A drone's rotor has two folding blades, each turning on its own post. One piece must join the outer ends of both posts and close the washer stacks round the blades.

- Posts: 80 mm apart, either side of the rotor's axis. Each has a shoulder, then a tip 9.97 mm across and 4.5 mm long with an M5 thread inside.
- Washers under the piece: 32 mm across, centred on the posts. They must be pressed evenly.
- Screw washers on top: 15 mm across.
- On the axis, 5.5 mm beyond the shoulders, starts a fixed nut 33.2 mm across, which the piece must slide over. Wider caps are unscrewed first.
- Each blade pulls outward with 4.2 kN at 2,250 rpm. Up to half of that reaches this piece, the two pulls being opposed.
- Spray, fertiliser and rain.
- 400,000 a year, removed with a hand key when a blade is changed.

The two pulls oppose each other, so the piece is a flat link in tension, and a blanked plate does that at the least cost. I use 5 mm 6061-T6, anodised against fertiliser. It stands 0.5 mm above the post tips, so the screws clamp the plate and not the posts.

A 38 mm eye passes the fixed nut with 2.4 mm all round. The plate is widest there, 57.3 mm, which leaves 19.3 mm of metal across both sides. The mean pull is 2,100 / (19.3 × 5) = 22 MPa. Toward the ends it narrows but still backs the 32 mm washers.

The 10 mm post holes are reamed together in one jig after blanking. A close fit of 0.03 mm matters, because a loose hole would leave each post bending from its foot alone.

CAD program (build123d, mm):

```python
"""Blade clamp."""

from math import atan2, cos, radians, tan
from build123d import *

ADD = Mode.ADD
CUT = Mode.SUBTRACT
ASIDE = Mode.PRIVATE
XY = Plane.XY
XZ = Plane.XZ
BOTH = (1, -1)
SPINDLE_THREAD = 24
SPINDLE_PITCH = 1.5
BLADE_PIVOT = 40
CLAMP_T = 5


def outline(corners, inset=0.0, z=0.0):
    """A sketch through corners (x, y) or (x, y, radius), moved inward by inset."""
    points = [Vector(c[0], c[1], z) for c in corners]
    hand = 1 if sum(a.cross(b).Z for a, b in zip(points, points[1:] + points[:1])) > 0 else -1
    runs = []
    for k, corner in enumerate(corners):
        come, go = (points[k] - points[k - 1]).normalized(), (points[(k + 1) % len(points)] - points[k]).normalized()
        tip = points[k] + Vector(0, 0, hand).cross(come + go) * (inset / (1 + come.dot(go)))
        if len(corner) == 2:
            runs.append([tip])
            continue
        turn = atan2(come.cross(go).Z, come.dot(go))
        r, half = max(corner[2] - inset * (1 if turn * hand > 0 else -1), 0.3), abs(turn) / 2
        runs.append([tip - come * r * tan(half), tip + (go - come).normalized() * r * (1 / cos(half) - 1), tip + go * r * tan(half)])
    edges = []
    for run, following in zip(runs, runs[1:] + runs[:1]):
        edges += [Edge.make_three_point_arc(*run)] if len(run) == 3 else []
        edges += [Edge.make_line(run[-1], following[0])] if (following[0] - run[-1]).length > 1e-6 else []
    return Face(Wire(edges))


def pad(corners, z0, z1, draft=0, on=XY, mode=ADD, inset=0.0):
    """A sketch drawn from z0 to z1; it has its size at z0 and narrows by the draft."""
    start = on * outline(corners, inset, z0)
    if not draft:
        return extrude(start, z1 - z0, dir=on.z_dir, mode=mode)
    return loft([start, on * outline(corners, inset + abs(z1 - z0) * tan(radians(draft)), z1)], ruled=True, mode=mode)


def spun(profile, on=XY, mode=ADD, inset=0.0):
    """A profile of (radius, z) revolved about the plane's normal."""
    return revolve(on * (XZ * outline(profile, inset)), Axis(on.origin, on.z_dir), mode=mode)


def pattern(feature, places, mode=ADD):
    features = [feature.solid().moved(place) for place in places]
    if features and mode != ASIDE:
        add(features, mode=mode)
    return features


def rod(d, z0, z1, at=((0, 0),), draft=0, on=XY, mode=ADD):
    """Round bosses or holes, d across at z0."""
    far = d / 2 - abs(z1 - z0) * tan(radians(draft))
    return pattern(spun([(0, z0), (d / 2, z0), (far, z1), (0, z1)], mode=ASIDE), [on.location * Pos(*spot[:2]) for spot in at], mode)


TAP_PITCH = {3: 0.5, 4: 0.7, 5: 0.8, 6: 1.0, SPINDLE_THREAD: SPINDLE_PITCH}


def holes(d, depth, spots, z, on=XY, way=-1, tap=0, reamed=False, flat=False, sunk=0):
    """Drilled holes that start at height z of the plane; tap is the depth of their thread, sunk the width of their countersink."""
    return [dict(at=on.from_local_coords((*spot[:2], z)), along=on.z_dir * way, d=d, depth=depth, tap=tap, reamed=reamed, flat=flat, sunk=sunk) for spot in spots]


def drill(listed):
    cutters = []
    for h in listed:
        r = (h["d"] - TAP_PITCH[h["d"]] if h["tap"] else h["d"]) / 2
        thread = [(h["d"] / 2, h["tap"]), (r, h["tap"])] if h["tap"] else []
        mouth = [(h["sunk"] / 2 + 1, -1), (r, h["sunk"] / 2 - r)] if h["sunk"] else [(h["d"] / 2, -1)]
        cutters.append(spun([(0, -1), *mouth, *thread, (r, h["depth"]), (0, h["depth"] + 0.6 * r * (not h["flat"]))], Plane(h["at"], z_dir=h["along"]), ASIDE))
    add(cutters, mode=CUT)


POSTS = [(i * BLADE_PIVOT, 0) for i in BOTH]
CLAMP = [(0, 30, 28), (56, 12.5, 16), (56, -12.5, 16), (0, -30, 28), (-56, -12.5, 16), (-56, 12.5, 16)]
CLAMP_EYE, CLAMP_HOLE = 38, 10
CLAMP_HOLES = holes(CLAMP_HOLE, CLAMP_T + 3, POSTS, CLAMP_T, reamed=True)

with BuildPart() as clamp:
    pad(CLAMP, 0, CLAMP_T)
    rod(CLAMP_EYE, -1, CLAMP_T + 1, mode=CUT)
    drill(CLAMP_HOLES)

result = clamp.part
```
